A robot stands on a four-legged welded frame, and this member joins neighbouring legs, once directly under the top plate and once 430 mm above the floor. The legs are 150 mm square tubes with 9 mm corner radii. Their facing sides are 670 mm apart, and the member sits centrally between them; the upper ones also touch the plate's underside along their length. When the robot slews at peak torque, each end passes up to 1.6 kN m into its leg, bending in the vertical plane. Indoors, damp air; 2,400 a year.

The ends carry bending in the vertical plane, so I want a deep closed section that also resists twist. Box section in S235, 150 mm high, 120 mm wide and 6 mm thick, has a section modulus of about 130,000 mm³. At 1.6 kN m that gives 12 MPa, so the depth buys stiffness under the robot rather than strength.

The width comes from the weld. A leg's face is flat over 150 − 2 × 9 = 132 mm, and a 120 mm tube leaves 6 mm on each side for a fillet before the corner rounds away.

The cuts are square and 670 mm apart, so a saw stop is the only tooling. One length serves both levels, and paint after welding protects it from the damp.

The part in CadQuery (millimetres):

```python
"""Pedestal rail, drawn on end: z runs along it from one leg's face to the other's, and x is vertical once it is fitted."""

import cadquery as cq

LEG_W, LEG_WALL, LEG_AT = 150, 6, 410
RAIL_W = 120
RAIL_L = 2 * LEG_AT - LEG_W

bore = (
    cq.Workplane("XY")
    .rect(LEG_W - 2 * LEG_WALL, RAIL_W - 2 * LEG_WALL)
    .extrude(RAIL_L)
    .edges("|Z")
    .fillet(0.5 * LEG_WALL)
)

result = (
    cq.Workplane("XY")
    .rect(LEG_W, RAIL_W)
    .extrude(RAIL_L)
    .edges("|Z")
    .fillet(1.5 * LEG_WALL)
    .cut(bore)
)
```
